Each pole of a drone's 66.6 V battery has to be shared out from its socket to four motor leads and two small feeds. The socket offers two M6 threaded posts, 16 mm apart on a level line; below them hang four ring lugs for M6, each 11 mm wide and 2 mm thick, and at the bottom two lugs or fuse tabs, also for M6 and 11 mm wide, 14 mm apart, with an M3 screw midway between them, 86 mm below the posts, that holds a fuse carrier on one pole. About 245 A flows in a hover and 585 A at peak; the space is a sealed compartment with 115 mm free below the posts, the two poles stand 44 mm apart sideways between centres, with the minus bar 26 mm further from the socket, and 2,000 are needed a year.

Copper keeps the bar short and cool. It is laser-cut from 6 mm plate, 18 mm wide and 111 mm long, with a 32 mm head that spans the two posts. At an M6 hole 12 × 6 = 72 mm² remain, so 245 A is 3.4 A/mm²; the peak of 585 A, at 8 A/mm², lasts only briefly.

The thickness does a second job. Six millimetres hold six turns of M6 thread, so the lugs are screwed straight into the bar and nobody has to hold nuts in a tight compartment.

All six lug holes stand 14 mm apart, which leaves 3 mm between lugs 11 mm wide. The M3 thread for the fuse carrier sits between the lowest two. Only one pole uses it, but with it in both, one part serves both poles. The heads leave at least 12 mm between the poles. The bar is tinned, so its contact faces do not tarnish.

The model, in OpenSCAD:

```openscad
// Bus bar. y is the height in the drone, where the posts lie at 823. x runs across from midway between them, and the face at z = 6 bears on them.

$fn = 96;

BUS_W = 18;
BUS_HEAD = 32;
BUS_T = 6;
BUS_Z = [722, 813, 833];  // heights of the foot, neck and top
BUS_LUGS = [800, 786, 772, 758];  // heights of the motor leads' lugs
BUS_FEEDS = [744, 730];  // heights of the two small feeds
BUS_POSTS = [-8, 8];  // the posts' places across
CARRIER_Z = (BUS_FEEDS[0] + BUS_FEEDS[1]) / 2;
SOCKET_POST_Z = 823;
CLEAR_6 = 6.6;

eps = 0.01;

// Rounds every corner of a 2D shape, inner and outer.
module rounded(r) {
    offset(r = r) offset(delta = -r)
        offset(r = -r) offset(delta = r)
            children();
}

module outline() {
    low = BUS_Z[0];
    neck = BUS_Z[1];
    top = BUS_Z[2];
    rounded(3)
        polygon([
            [-BUS_W / 2, low], [BUS_W / 2, low],
            [BUS_W / 2, neck], [BUS_HEAD / 2, neck],
            [BUS_HEAD / 2, top], [-BUS_HEAD / 2, top],
            [-BUS_HEAD / 2, neck], [-BUS_W / 2, neck]
        ]);
}

// Across, height and diameter of each hole in a bus bar.
bus_holes = [
    for (z = concat(BUS_LUGS, BUS_FEEDS)) [0, z, 6],
    [0, CARRIER_Z, 3],
    for (x = BUS_POSTS) [x, SOCKET_POST_Z, CLEAR_6]
];

module bus_bar() {
    difference() {
        linear_extrude(height = BUS_T) outline();
        for (h = bus_holes)
            translate([h[0], h[1], -eps])
                cylinder(d = h[2], h = BUS_T + 2 * eps);
    }
}

bus_bar();
```
